The shoulder motor of a small robot hangs shaft down in a deep cast housing and drives a belt below it. It needs a mounting that slides to tension the belt. Positions are from the motor's axis, with x toward the driven pulley. The motor has a 70 mm pilot and four M6 screws on a 90 mm circle, at 45 degrees to x. The housing offers four M5 threads at (0, ±52) and (30, ±52), and 64 mm of room to either side. The travel is 2 mm each way along x. A fixed steel edge, 4 mm high, crosses at x = 46.3 and may be pushed against. The fitter can only reach in from above with a spanner. The belt pulls with 240 N at the motor's peak. We build 600 a year.

The motor has to stay square to the belt while it slides, so I use one flat plate, milled from 8 mm aluminium 6061.

A 70 mm bore takes the pilot, and four M6 threads take the motor's screws, with eight turns each in the plate. Four slots, 6 mm wide and 10 long, let the plate move 2 mm each way over its M5 screws. The outline follows these holes and reaches 60.5 mm to each side.

Nobody can pull on a motor this deep in a housing, so the plate pushes itself back. Its front edge, at x = 39.5 mm, has two M4 threads at y = ±42, 16 mm deep. Hexagon bolts in them are backed out against the steel edge with a spanner from above, and the belt tightens. Then the M5 screws are locked. The edge threads lie at mid-thickness and leave 2 mm of metal above and below, which is the other reason for 8 mm.

The part in FreeCAD (millimetres):

```python
"""J1 motor plate. Two jack bolts in its front edge are backed out against the housing's fixed steel edge, by a spanner from above, to tension the belt"""

import math
import FreeCAD as App
import Part
from FreeCAD import Vector

PITCH = {4: 0.7}  # ISO metric coarse
SLOT = {5: 6}  # adjusting slots
LEAD_IN = 0.5


def ring_of(count, d, start=0.0):
    """Spots on a bolt circle."""
    return [polar(d / 2, start + 360 * k / count) for k in range(count)]


def polar(r, angle):
    return r * math.cos(math.radians(angle)), r * math.sin(math.radians(angle))


def pairs(*spots):
    """Each spot and its mirror image."""
    return [(x, way * y) for x, y in spots for way in (1, -1)]


MOTOR_750 = {"pilot": 70, "bolts": 90, "bolt": 6}
PLATE_T = 8
ADJUST = 2
J1_PLATE_SLOTS, J1_PLATE_EDGE = pairs((0, 52), (30, 52)), 39.5
J1_JACKS = pairs((0, 42))
J1_JACK_TAP = 16


def band(circles):
    """Arcs, anticlockwise round the circles and their mirror images, that tangents join: start, middle and end of each."""
    ring = [(x, -y, r) for x, y, r in circles] + [(x, y, r) for x, y, r in reversed(circles)]
    normals = [math.atan2(b[1] - a[1], b[0] - a[0]) - math.acos((a[2] - b[2]) / math.dist(a[:2], b[:2])) for a, b in zip(ring, ring[1:] + ring[:1])]
    arcs = []
    for (x, y, r), first, last in zip(ring, normals[-1:] + normals, normals):
        turn = (last - first) % math.tau
        arcs.append([Vector(x + r * math.cos(first + turn * k), y + r * math.sin(first + turn * k), 0) for k in (0, 0.5, 1)])
    return arcs


def plan(circles):
    """The face inside such a band."""
    arcs, edges = band(circles), []
    for arc, after in zip(arcs, arcs[1:] + arcs[:1]):
        edges += [Part.Arc(*arc).toShape(), Part.makeLine(arc[2], after[0])]
    return Part.Face(Part.Wire(edges))


def turned(points):
    """Revolves the (radius, z) points about the Z axis."""
    rim = Part.makePolygon([Vector(r, 0, z) for r, z in points + points[:1]])
    return Part.Face(rim).revolve(Vector(0, 0, 0), Vector(0, 0, 1), 360)


def cross_bores(shape, spots, d, depth):
    """Holes that go in from the front edge, at the (z, y) spots from its middle."""
    for z, y in spots:
        shape = shape.cut(Part.makeCylinder(d / 2, depth, Vector(J1_PLATE_EDGE, y, PLATE_T / 2 - z), Vector(-1, 0, 0)))
    return shape


def drilled(shape, spots, d):
    for x, y in spots:
        shape = shape.cut(Part.makeCylinder(d / 2, PLATE_T, Vector(x, y, 0)))
    return shape


def bored(shape, d):
    """A bore with a lead-in at the top."""
    r = d / 2
    return shape.cut(turned([(0, PLATE_T), (r + LEAD_IN, PLATE_T), (r, PLATE_T - LEAD_IN), (r, 0), (0, 0)]))


def slotted(shape, spots, d):
    """Adjusting slots along x."""
    r = d / 2
    for x, y in spots:
        left, right = x - ADJUST, x + ADJUST
        outline = Part.Wire([
            Part.makeLine(Vector(left, y - r, 0), Vector(right, y - r, 0)),
            Part.Arc(Vector(right, y - r, 0), Vector(right + r, y, 0), Vector(right, y + r, 0)).toShape(),
            Part.makeLine(Vector(right, y + r, 0), Vector(left, y + r, 0)),
            Part.Arc(Vector(left, y + r, 0), Vector(left - r, y, 0), Vector(left, y - r, 0)).toShape(),
        ])
        shape = shape.cut(Part.Face(outline).extrude(Vector(0, 0, PLATE_T)))
    return shape


J1_PLATE_PLAN = [(-30.8, 30.8, 9), (0, 52, 8), (J1_PLATE_EDGE - 8.5, 52, 8.5)]


def motor_plate(circles, motor, slots, screw):
    """Slides in its slots to tension the belt"""
    plate = plan(circles).extrude(Vector(0, 0, PLATE_T))
    plate = slotted(plate, slots, SLOT[screw])
    plate = bored(plate, motor["pilot"])
    return drilled(plate, ring_of(4, motor["bolts"], 45), motor["bolt"])


plate = motor_plate(J1_PLATE_PLAN, MOTOR_750, J1_PLATE_SLOTS, 5)
plate = cross_bores(plate, J1_JACKS, 4, J1_JACK_TAP)
plate = cross_bores(plate, J1_JACKS, 4 - PITCH[4], J1_JACK_TAP + 3 * PITCH[4])

result = plate
Part.show(result)
```
